- The face of a dishwasher's control panel: it marks three keys, shows two displays and a lamp, and keeps water out of the openings behind.
- Datum: its middle, on a flat steel panel; x to the right, y up.
- Key switches behind 15 mm holes at (47, 11), (47, −11) and (84, −4). The last one starts the machine and should be found at once.
- Displays, 22.5 × 10 mm, at (8, 9) and (8, −9), behind a clear pane of 33 × 37 mm set flush in the panel.
- Lamp at (84, 15), behind a clear 7 mm pane.
- Six flush 4.2 mm fastener ends to hide, at x −67, 33 and 97, y ±28.
- Free flat panel: 180 mm to each side, 80 mm up and down.
- Wet gloves, steam, grease, daily wiping.
- 1,500 a year.

One flexible film can cover every hole and still let the keys move. I choose blue PET, 0.3 mm thick, which stands grease and detergent and is glued down wherever it lies flat.

It measures 210 × 70 mm. That covers the outermost fastener ends with about 5 mm to spare for glue, and the 3 mm corner radii are less likely to lift when wiped.

The keys are embossed 0.5 mm high, so a gloved finger can feel them. Two are 14 mm across with a 15 mm foot, the size of the hole behind, so the whole raised top gives way. The start key is 26 mm across to stand out; only its middle, over the 15 mm hole, works the switch, and the ring around it just sinks 0.5 mm onto the steel.

Openings of 25 × 11 mm frame the displays, and a 3.2 mm hole shows the lamp. The clear panes glued behind close them against water.

The keys are formed hot, then the openings and outline are cut with a steel-rule die.

CAD program (FreeCAD, mm):

```python
"""Overlay."""

import FreeCAD as App
import Part
from FreeCAD import Vector

OVERLAY_W = 210
OVERLAY_H = 70
FILM = 0.3
EMBOSS = 0.5
READOUTS, READOUT_W, READOUT_H = ((8, 9), (8, -9)), 25, 11
KEYS, LAMP = ((47, 11, 14), (47, -11, 14), (84, -4, 26)), (84, 15)


def key_cone(x, y, z, d):
    return Part.makeCone(d / 2 + EMBOSS, d / 2, EMBOSS, Vector(x, y, z))


def rounded_plate(x, y, w, h, r):
    plate = Part.makeBox(w, h, FILM, Vector(x - w / 2, y - h / 2, 0))
    corners = [e for e in plate.Edges if e.BoundBox.ZLength > FILM / 2]
    return plate.makeFillet(r, corners)


readouts = [rounded_plate(x, y, READOUT_W, READOUT_H, 1.5) for x, y in READOUTS]
lamp = Part.makeCylinder(1.6, FILM, Vector(*LAMP, 0))

overlay = rounded_plate(0, 0, OVERLAY_W, OVERLAY_H, 3)
for opening in readouts + [lamp]:
    overlay = overlay.cut(opening)

for x, y, d in KEYS:
    overlay = overlay.fuse(key_cone(x, y, FILM, d)).cut(key_cone(x, y, 0, d))

result = overlay.removeSplitter()
Part.show(result)
```
